Datum: ground under mid-axle; +x left, +y rear; mm.
- Job: outer body of a robotic mower. It floats 10 sideways and upward, and carries the magnets that report it. Coloured, unpainted, always outdoors. 20,000 a year.
- Mounts: ⌀15 pads with a 2.5 slot along x, tops at (±132, −310, 195), (±161, 121, 218); screwed from above; 70 N each.
- Buffers: ⌀30, (±46, −130), z 232 to 247; they end the sideways float.
- Magnets ⌀12 × 4: (0, −300), (±128, 50), undersides z 168.
- Wheels: ⌀240, axis z 120, x ±206 to ±251.
- Dock prongs enter at x ±29, z 152.
- Reached from above: stop button (x ±33, y −24 to 19), ⌀69 knob (0, 74), console and handle behind.
- Screwed on from below: bumpers (±124, −387, 147), (±226, −236, 168), (±192, 190, 183), (±224, 156, 177); funnel (±78, −366, 166); top panel, whose bosses end at (±58, −335, 200), (±126, −160, 231), (±148, 50, 241) and whose underside lies 3.5 above the roof.
- Press limit: 800 × 600.

Unpainted and always in the sun, the shell is ASA, coloured through. It is one moulding with 3 mm walls, which the press can take. The mould parts along the foot and the wheel openings; only the dock's opening needs a side core.

The float sets the gaps. The wheel openings have a 139 mm radius round z 114, which leaves about 19 mm ahead of and behind the wheels and 13 mm above them. Under the roof, two gusseted rings of 25.1 mm radius surround the ⌀30 buffers, so the body stops after 10 mm whichever way it is pushed.

A V-shaped bay leaves the controls open to the hand. It would weaken the shell, so its edge turns in by 10 mm. A low honeycomb stiffens the broad roof where the top panel hides it.

The four mount screws sit in ⌀13 wells, and keys on both sides of each fit the slot in its pad, which then can't turn with the screw. The sprue is drilled out under the panel.

The model, in build123d:

```python
"""Hood."""

import math
from functools import cache
from build123d import *

WALL = 3
SLOPE = math.tan(math.radians(1))  # usual draft
PILOT, CLEAR, BOSS = 3.4, 4.6, 9  # holes and boss for 4.2 thread-forming screws
GRID, BACK_FROM = 40, -460
BACK = [
    (97, 94, 84, 69, 50, 27, 1, -27),
    (159, 156, 147, 132, 112, 88, 62, 34),
    (198, 196, 188, 174, 155, 132, 108, 82),
    (217, 215, 210, 199, 182, 162, 141, 117),
    (227, 226, 221, 212, 199, 182, 163, 140),
    (236, 235, 231, 223, 211, 196, 177, 154),
    (245, 244, 240, 232, 222, 207, 188, 163),
    (253, 252, 248, 241, 230, 215, 194, 167),
    (259, 258, 254, 247, 237, 220, 198, 169),
    (262, 261, 258, 252, 241, 224, 201, 170),
    (264, 263, 261, 255, 244, 227, 202, 171),
    (264, 263, 261, 256, 245, 228, 203, 171),
    (263, 262, 260, 255, 244, 227, 202, 170),
    (260, 259, 257, 252, 241, 223, 198, 166),
    (254, 253, 251, 246, 235, 217, 194, 165),
    (246, 245, 243, 238, 227, 211, 190, 164),
    (236, 235, 233, 228, 217, 202, 184, 160),
    (224, 223, 221, 216, 206, 192, 175, 152),
    (211, 210, 208, 203, 193, 179, 162, 138),
    (197, 196, 194, 188, 178, 163, 141, 113),
    (181, 180, 178, 172, 162, 148, 127, 100)]
ARCH_FROM, ARCH_X = -200, (110, 203, 255)
ARCH = [(193, 217, 233, 240, 243, 244, 241, 230, 205, 166, 112),
        (172, 209, 236, 256, 268, 273, 271, 259, 233, 190, 128),
        (94, 155, 203, 237, 255, 260, 255, 236, 198, 142, 69)]
CREASE, CREASE_SLOPE, FLANK_PIVOT, FLANK_TILT = [(140, -335), (157, -300), (186, -220), (200, -156), (207, -110)], 0.27, (0, -305, 190), 1.5
FOOT_Z, BAND_UP = 120, 60
BAND = [(0, -443, 0, -423), (58, -441, 56, -421), (117, -425, 109, -407), (181, -379, 169, -368), (232, -309, 222, -303), (261, -224, 254, -222), (269, -130, 261, -130),
        (267, -30, 259, -30), (262, 70, 254, 70), (256, 148, 247, 145), (226, 206, 215, 194), (172, 248, 164, 230), (90, 279, 88, 263), (0, 286, 0, 271)]
FOOT = [(-470, 110), (-300, 119), (-140, 122), (140, 125), (330, 125)]  # lower edge of the hood, (y, z)
TAIL_STEP = [(177, 130), (157, 99)]  # the edge steps down under the tail window, (x, z)
BAR_TOP, RIM_DEPTH = 121, 10  # the bar under the tail window; turned-in rim of the bay
ARCH_R, ARCH_Z = 139, 114  # wheel opening
PANEL_RISE = 6
PANEL_WALL = 2.5
BAY = [(0, -38, 0, -52), (16, -29, 24, -40), (43, 13, 54, 7), (78, 77, 89, 71), (114, 160, 126, 155), (134, 212, 146, 208), (143, 234, 154, 233), (136, 247, 147, 250),
       (129, 258, 140, 262), (126, 290, 137, 292), (110, 320, 119, 328), (0, 324, 0, 335)]
BAY_CHAMFER = 7
NOSE_Z, NOSE_WIDE, NOSE_HIGH, NOSE_LIP = 156, 94, 18, 2  # charging opening: height, half axes, raised lip
MOUNTS = [(132, -310, 195), (161, 121, 218)]  # hood screws: x, y, underside of their wells
WELL = 13
PANEL_SCREWS = [(58, -335, 200), (126, -160, 231), (148, 50, 241)]  # x, y, foot of the panel's boss
COMB, COMB_RIB = 52, 1.8  # honeycomb under the panel
COMB_ROWS = [(-299, 1), (-254, 4), (-209, 3), (-164, 4), (-119, 3)]  # y, cells
SPRUE_Y, SPRUE_HOLE = -81, 6  # the hood's sprue is drilled out under the panel
FRONT_TOWERS = [(124, -387, 147), (226, -236, 168)]  # bumper screws: x, y, foot of the hood's boss
REAR_TOWERS = [(192, 190, 183), (224, 156, 177)]
FUNNEL_SCREWS = [(78, -366, 166)]
LIMITER = (46, -130)
BUFFER_D = 30
HOOD_BUMP = 10
HOOD_MAGNETS, MAGNET_Z = [(0, -300), (128, 50)], 168  # south pole down, over the three bump and lift sensors
TONGUES = [(0, 111), (4, 112), (8, 119), (21, 125), (26, 99)]  # take a knock from the bumpers: place round the band, height of its foot
STEP_Z = 232


def both(points):
    """Each point and its mirror image on the mower's right."""
    return [(side * x, *rest) for x, *rest in points for side in ((1, -1) if x else (1,))]


def around(half):
    """A closed outline from its left half."""
    return list(half) + [(-p[0], *p[1:]) for p in half[::-1] if p[0]]


def polar(r, angle, centre=(0, 0)):
    return centre[0] + r * math.cos(math.radians(angle)), centre[1] + r * math.sin(math.radians(angle))


def inset(points, by):
    """An anticlockwise outline moved inward."""
    moved = []
    for a, b, c in zip([points[-1], *points], points, [*points[1:], points[0]]):
        m, n = (Vector(p[1] - q[1], q[0] - p[0]).normalized() for p, q in ((a, b), (b, c)))
        step = (m + n) * (by / (1 + m.dot(n)))
        moved.append((b[0] + step.X, b[1] + step.Y))
    return moved


def blend(values, t):
    """The cubic B-spline over evenly spaced control values, at index t."""
    i = min(max(math.floor(t), 1), len(values) - 3)
    f = t - i
    weights = ((1 - f) ** 3, 3 * f ** 3 - 6 * f * f + 4, -3 * f ** 3 + 3 * f * f + 3 * f + 1, f ** 3)
    return sum(w * v for w, v in zip(weights, values[i - 1:i + 3])) / 6


def smooth(polygon, steps=2):
    """Points on the closed B-spline over a control polygon."""
    ring = [polygon[-1], *polygon, *polygon[:3]]
    return [tuple(blend(column, 1 + k / steps) for column in zip(*ring)) for k in range(len(polygon) * steps)]


def rail(points, run=4):
    """A smooth closed curve through points in space, in short edges."""
    n = len(points)
    at = lambda k: Vector(points[k % n])
    way = lambda k: ((at(k + 1) - at(k - 1)) * 8 - at(k + 2) + at(k - 2)) / 12
    spans = [range(k, min(k + run, n) + 1) for k in range(0, n, run)]
    return [Edge.make_spline([at(k) for k in span], [way(span[0]), way(span[-1])], parameters=list(span), scale=False) for span in spans]


def level(points, z):
    return rail([(x, y, z) for x, y in points])


def skinned(*rails):
    """A solid of ruled faces from rail to rail; the first and the last rail are flat."""
    sides = [Face.make_surface_from_curves(a, b) for low, high in zip(rails, rails[1:]) for a, b in zip(low, high)]
    return Solid(Shell([Face(Wire(rails[0])), *sides, Face(Wire(rails[-1]))]))


def ruled(*wires):
    return Solid.make_loft(wires, ruled=True)


def section(profile):
    """Half a section about the z axis, from (radius, z) points."""
    return Face(Wire.make_polygon([(r, 0, z) for r, z in profile]))


def turned(profile, x=0.0, y=0.0):
    return Solid.revolve(section(profile), 360, Axis.Z).moved(Location((x, y, 0)))


def post(x, y, d, tip, root, slope=SLOPE):
    """A round boss or core pin, d across at its tip and growing with draft toward its root."""
    return turned([(0, tip), (d / 2, tip), (d / 2 + slope * abs(root - tip), root), (0, root)], x, y)


def rod(x, y, d, z0, z1):
    return post(x, y, d, z0, z1, 0)


def pilot(x, y, d, mouth, end):
    """A cored hole for a thread-forming screw, open at mouth."""
    way = math.copysign(1, end - mouth)
    taper = (abs(end - mouth) + 1) * SLOPE * 0.58
    return turned([(0, mouth - way), (d / 2, mouth - way), (d / 2 - taper, end), (0, end)], x, y)


def rib(a, b, tip, root, t=1.6, slope=SLOPE * 0.6):
    """A straight rib from a to b, t thick at its tip."""
    along = (Vector(b) - Vector(a)).normalized()
    across = Vector(-along.Y, along.X)
    sections = []
    for z, grow in ((tip, 0), (root, slope * abs(root - tip))):
        p, q, w = Vector(*a, z) - along * grow, Vector(*b, z) + along * grow, across * (t / 2 + grow)
        sections.append(Wire.make_polygon([p - w, q - w, q + w, p + w]))
    return ruled(*sections)


def across_x(profile, x0, x1):
    """A (y, z) outline drawn out along x."""
    return Solid.extrude(Face(Wire.make_polygon([(x0, y, z) for y, z in profile])), Vector(x1 - x0, 0, 0))


def across_y(profile, y0, y1):
    """An (x, z) outline drawn out along y."""
    return Solid.extrude(Face(Wire.make_polygon([(x, y0, z) for x, z in profile])), Vector(0, y1 - y0, 0))


def back_z(x, y):
    return blend([blend(row[:0:-1] + row, len(row) - 1 + x / GRID) for row in BACK], (y - BACK_FROM) / GRID)


def arch_z(x, y, facet):
    """Height of a wheel arch's inner (0) or outer (1) facet."""
    (x0, x1), (z0, z1) = ARCH_X[facet:facet + 2], (blend(row, (y - ARCH_FROM) / GRID) for row in ARCH[facet:facet + 2])
    return z0 + (z1 - z0) * (abs(x) - x0) / (x1 - x0)


def below(height, x, y, depth):
    """Height of the surface that lies depth under another."""
    along_x, along_y = height(x + 0.5, y) - height(x - 0.5, y), height(x, y + 0.5) - height(x, y - 0.5)
    return height(x, y) - depth * math.hypot(1, along_x, along_y)


def top_z(x, y, depth=0.0):
    """Height of the back, or of the ramp up to the wheel arch."""
    ramp = below(lambda u, v: arch_z(u, v, 0), x, y, depth) if abs(x) > ARCH_X[0] and abs(y) < 170 else 0
    return max(below(back_z, x, y, depth), ramp)


@cache
def back(depth):
    """All that lies depth or more under the hood's back."""
    grid = [[Vector(x, y, below(back_z, x, y, depth)) for x in range(-280, 281, 20)] for y in range(-460, 321, 20)]
    return Solid.extrude(Face.make_surface_from_array_of_points(grid, tol=0.03, min_deg=3, max_deg=3), Vector(0, 0, -260))


@cache
def arch(depth):
    """The left wheel arch, depth under its skin."""
    ys = range(-190, 171, 15)
    sections = []
    for x, facet in ((ARCH_X[0] - 20, 0), (ARCH_X[1], 1), (276, 1)):
        crest = Edge.make_spline([Vector(x, y, below(lambda u, v: arch_z(u, v, facet), x, y, depth)) for y in ys], parameters=list(ys))
        sections.append(Wire([crest, *Wire.make_polygon([crest @ 1, (x, ys[-1], 30), (x, ys[0], 30), crest @ 0], close=False).edges()]))
    return ruled(*sections)


@cache
def roof(depth):
    return back(depth).fuse(arch(depth), arch(depth).mirror(Plane.YZ))


@cache
def flanks(depth):
    """What the two sunk flanks take from the roof."""
    sections = []
    for x, y in CREASE:
        z, fall = below(back_z, x, y, depth * 1.1), back_z(x + 0.5, y) - back_z(x - 0.5, y) - CREASE_SLOPE
        sections.append(Wire.make_polygon([(x - 10, y, z - 10 * fall), (290, y, z + (290 - x) * fall), (290, y, 290), (x - 10, y, 290)]))
    left = Solid.make_loft(sections) - back(depth).rotate(Axis(FLANK_PIVOT, (1, 0, 0)), -FLANK_TILT) - arch(depth)
    return [left, left.mirror(Plane.YZ)]


def outline(rows, share):
    """The closed outline that lies a share of the way from the rows' first points to their second."""
    return smooth(around([(x + (u - x) * share, y + (v - y) * share) for x, y, u, v in rows]))


def band_rail(z, depth, lean_to=None):
    return level(inset(outline(BAND, ((lean_to or z) - FOOT_Z) / BAND_UP), depth), z)


@cache
def band(depth):
    return skinned(band_rail(80 - depth, depth), band_rail(290 + depth, depth))


def draped(points, height, lift):
    return rail([(x, y, height(x, y) + lift) for x, y in points])


@cache
def bay(grow):
    """The V-shaped bay and the tail window, with the chamfer round them; grow gives the back of their rim."""
    edge, wide = inset(outline(BAY, 0), -grow), inset(outline(BAY, 1.3), -grow / 3)
    return skinned(level(inset(edge, 1.5), BAR_TOP - grow), draped(edge, back_z, -BAY_CHAMFER - grow * 0.7), draped(wide, back_z, BAY_CHAMFER * 0.3 - grow), level(wide, 300))


def under_foot(lift=0.0):
    """All below the hood's lower edge."""
    side = across_x([*[(y, z + lift) for y, z in FOOT], (FOOT[-1][0], 0), (FOOT[0][0], 0)], -330, 330)
    return side - across_y(around([(x - lift * 0.55, z + lift) for x, z in TAIL_STEP[::-1]]), 200, 340)


def wheel_openings():
    return [Solid.make_cylinder(ARCH_R, 140, Plane((x, 0, ARCH_Z), (0, 0, -1), (1, 0, 0))) for x in (-330, 190)]


def oval(y, wide, high):
    return Wire([Edge.make_ellipse(wide, high, Plane((0, y, NOSE_Z), (1, 0, 0), (0, -1, 0)))])


def nose_opening():
    return ruled(oval(-384, NOSE_WIDE - 0.6, NOSE_HIGH - 0.6), oval(-520, NOSE_WIDE + 3, NOSE_HIGH + 3))


def nose_lip():
    """The raised oval round the charging opening."""
    def ring(wide, high, lift=None, y=None):
        points = []
        for k in range(24):
            x, z = polar(1, 15 * k)
            x, z, front, rear = x * (NOSE_WIDE + wide), NOSE_Z + z * (NOSE_HIGH + high), -460, -340
            while y is None and rear - front > 0.001:
                middle = (front + rear) / 2
                front, rear = (middle, rear) if below(back_z, x, middle, -lift) < z else (front, middle)
            points.append((x, y or front, z))
        return rail(points)
    return skinned(ring(12, 8, y=-376), ring(17, 9.5, -1), ring(3, 2, NOSE_LIP), ring(-4, -3, NOSE_LIP), ring(-6, -6, y=-450))


def honeycomb():
    cells = [(COMB * (k - (count - 1) / 2), y) for y, count in COMB_ROWS for k in range(count)]
    with BuildPart() as comb:
        with BuildSketch(Plane.XY.offset(190)):
            with Locations(*cells):
                RegularPolygon((COMB + COMB_RIB) / 2, 6, major_radius=False, rotation=30)
                RegularPolygon((COMB - COMB_RIB) / 2, 6, major_radius=False, rotation=30, mode=Mode.SUBTRACT)
        extrude(amount=90)
    return (comb.part & back(PANEL_WALL + 1 - PANEL_RISE)) - back(WALL / 2)


@cache
def hood_outside():
    with BuildPart() as body:
        add(roof(0))
        add(band(0), mode=Mode.INTERSECT)
        add(flanks(0), mode=Mode.SUBTRACT)
        add([nose_lip(), honeycomb()])
    return body.part


def hood_recesses():
    """The bay, and the wells of the hood's screws and of the panel's bosses."""
    wells = [(x, y, z + WALL) for x, y, z in MOUNTS] + PANEL_SCREWS
    return [bay(0)] + [turned([(0, z - 4), (CLEAR / 2, z - 4), (CLEAR / 2, z), (WELL / 2 - 0.3, z), (WELL / 2 + 0.5, z + 40), (0, z + 40)], x, y) for x, y, z in both(wells)]


def boss(x, y, foot, depth):
    """A screw boss that hangs from a wall depth under the hood's back, cored up to that wall."""
    return post(x, y, BOSS - 0.8, foot, foot + 40, SLOPE * 0.6) - pilot(x, y, PILOT, foot, top_z(x, y, depth - 0.2))


def tongues(tip, root, gap=0.0):
    """Tabs that hang from the hood's wall into the bumpers; with a gap, their slots."""
    tabs = []
    for place, z in TONGUES:
        line = [Vector(p) for p in inset(outline(BAND, (z - FOOT_Z) / BAND_UP), 3.6)]
        for k in sorted({place, -place % len(line)}):
            along = (line[k + 1] - line[k - 1]).normalized() * (15 + 4 * gap)
            tabs.append(rib(*[(p.X, p.Y) for p in (line[k] - along, line[k] + along)], z + tip, z + root, 2.1 + 2 * gap))
    return tabs


@cache
def hood_room():
    with BuildPart() as room:
        add(roof(WALL))
        add(band(WALL), mode=Mode.INTERSECT)
        add(flanks(WALL), mode=Mode.SUBTRACT)
        add(bay(WALL) - (back(RIM_DEPTH) & band(RIM_DEPTH)), mode=Mode.SUBTRACT)
        add([post(x, y, WELL + 4, z, z + 30) for x, y, z in both(MOUNTS + [(x, y, z - WALL) for x, y, z in PANEL_SCREWS])], mode=Mode.SUBTRACT)
        add([boss(x, y, z, WALL + max(y - FLANK_PIVOT[1], 0) * math.tan(math.radians(FLANK_TILT))) for x, y, z in both(FRONT_TOWERS)], mode=Mode.SUBTRACT)
        add([boss(x, y, z, WALL) for x, y, z in both(REAR_TOWERS + FUNNEL_SCREWS)], mode=Mode.SUBTRACT)
        add([rib((x + s * 3.4, y), (x + s * 7, y), z - 1.2, z + 1, 2.2) for x, y, z in both(MOUNTS) for s in (1, -1)] + tongues(-6, 25), mode=Mode.SUBTRACT)  # keys for the slots in the mounts' pads
        r, z = BUFFER_D / 2 + HOOD_BUMP + 0.1, STEP_Z + 3.5
        for at in both([LIMITER]):
            gussets = turned([(0, z + 1), (r + 2.2, z + 1), (r + 14, z + 24), (0, z + 24)], *at)
            add([turned([(r, z), (r + 2.6, z), (r + 2.9, z + 24), (r - 0.3, z + 24)], *at), *[rib(polar(r + 1, a, at), polar(r + 10, a, at), z, z + 24, 2) & gussets for a in range(0, 360, 45)]], mode=Mode.SUBTRACT)
        for x, y in both(HOOD_MAGNETS):
            z, root = MAGNET_Z, top_z(x, y) + 2
            add(turned([(6.08, z), (7.5, z), (8.2, root), (4.9, root), (5.6, z + 4), (6.08, z + 4)], x, y), mode=Mode.SUBTRACT)
    return room.part


with BuildPart() as hood:
    add(hood_outside())
    add(hood_room(), mode=Mode.SUBTRACT)
    add(hood_recesses(), mode=Mode.SUBTRACT)
    add([under_foot() - tongues(-6, 25), *wheel_openings(), nose_opening(), rod(0, SPRUE_Y, SPRUE_HOLE, 240, 280)], mode=Mode.SUBTRACT)

result = hood.part
```
